- Gear wheel that turns the output shaft of a conveyor drum motor, and holds that shaft in place along its axis.
- Datum: the shaft's axis and its 10 mm shoulder, z = 0.
- Shaft: 8.52 mm seat; key 3 x 3 x 6 with round ends, centred at z = 4, standing 1.2 mm out of the shaft.
- Driving pinion: 13 spur teeth, module 0.6, shift +0.3, z = -0.5 to 8.7, axis 17.7 mm away; ratio 3.54.
- Thrust washer, 16 mm outside: runs on this wheel's face, at z = -0.15.
- Room: a 28 mm wheel on the pinion's shaft begins at z = 8.7; both shafts have 0.15 mm of play each way. The turning shell comes within 15.5 mm of the axis.
- Torque: 3.6 Nm at 203 rpm, 9.4 Nm at a start, both directions.
- Oil bath. Teeth can't be finished after hardening.
- 3,000 a year.

The ratio asks for 46 teeth. With a shift of -0.3 the wheel is 28.4 mm across and clears the shell by 1.3 mm. Its 8 mm width leaves 0.7 mm to the neighbouring wheel, and still 0.4 when both shafts have used up their play.

The bore decides whether it holds. At a start, 9.4 Nm / 4.25 mm is 2,200 N. The key's straight flank in the hub is only 3 x 1.2 mm, so alone it would see about 610 MPa, more than key steel bears. The 8.5 mm bore is therefore 0.02 mm tight on its seat: this fit carries most of the torque and also keeps the shaft from sliding. A 0.3 mm lead-in starts the pressing.

The wheel is a plain solid disc of 16MnCr5, turned, hobbed, broached for the key and case hardened. Hardening can move the bore by as much as the 0.02 mm that it grips with, so the bore is left undersize until then and ground to 8.5 H6 afterwards. Its flat face runs on the thrust washer. The flanks stay as hobbed, so each tooth is cut 0.03 mm thin to leave backlash. This costs some noise.

The part in CadQuery (millimetres):

```python
"""Output wheel."""

from math import acos, cos, degrees, hypot, pi, radians, tan
import cadquery as cq

EDGE = 0.3


class Key:
    def __init__(self, w, hub):
        self.w, self.hub = w, hub


class Gear:
    def __init__(self, module, teeth, shift, w):
        self.module, self.teeth, self.shift, self.w = module, teeth, shift, w


OUTPUT_KEY = Key(3, 1.4)
OUTPUT_WHEEL = Gear(0.6, 46, -0.3, 8)
BACKLASH = 0.03
OUTPUT_SEAT = 8.5


def pitch_r(gear):
    return gear.module * gear.teeth / 2


def tip_d(gear):
    return 2 * (pitch_r(gear) + gear.module * (1 + gear.shift))


def polar(r, angle):
    return r * cos(radians(angle)), r * sin(radians(angle))


def tooth_flanks(gear):
    """The rising and falling involute of each tooth, the first on +x."""
    m, r, alpha = gear.module, pitch_r(gear), radians(20)
    root, tip = r + m * (gear.shift - 1.25), r + m * (gear.shift + 1.1)
    base = r * cos(alpha)
    half = (pi / 2 + 2 * gear.shift * tan(alpha)) / gear.teeth - BACKLASH / (2 * r) + tan(alpha) - alpha
    radii = [root + (tip - root) * k / 5 for k in range(6)]
    flank = [(s, degrees(half - tan(a := acos(min(base / s, 1))) + a)) for s in radii]
    turns = [360 * k / gear.teeth for k in range(gear.teeth)]
    return [[polar(s, turn + side * a) for s, a in flank[::-side]] for turn in turns for side in (-1, 1)]


def make_teeth(gear):
    flanks = tooth_flanks(gear)
    outline = cq.Workplane("XY").moveTo(*flanks[0][0])
    for flank, following in zip(flanks, flanks[1:] + flanks[:1]):
        outline = outline.spline(flank[1:], includeCurrent=True).radiusArc(following[0], -hypot(*flank[-1]))
    return outline.close().extrude(gear.w)


from math import sin

gear = OUTPUT_WHEEL
bore_d = OUTPUT_SEAT
key = OUTPUT_KEY

# Blank with chamfered edges, bored with a lead-in
wheel = (
    cq.Workplane("XY")
    .circle(tip_d(gear) / 2)
    .extrude(gear.w)
    .edges("%CIRCLE")
    .chamfer(EDGE)
    .faces("<Z")
    .workplane(origin=(0, 0, 0))
    .cskHole(bore_d, bore_d + 2 * EDGE, 90)
)

keyway = cq.Workplane("XY").box(bore_d / 2 + key.hub, key.w, gear.w, centered=(False, True, False))

result = wheel.cut(keyway).intersect(make_teeth(gear))
```
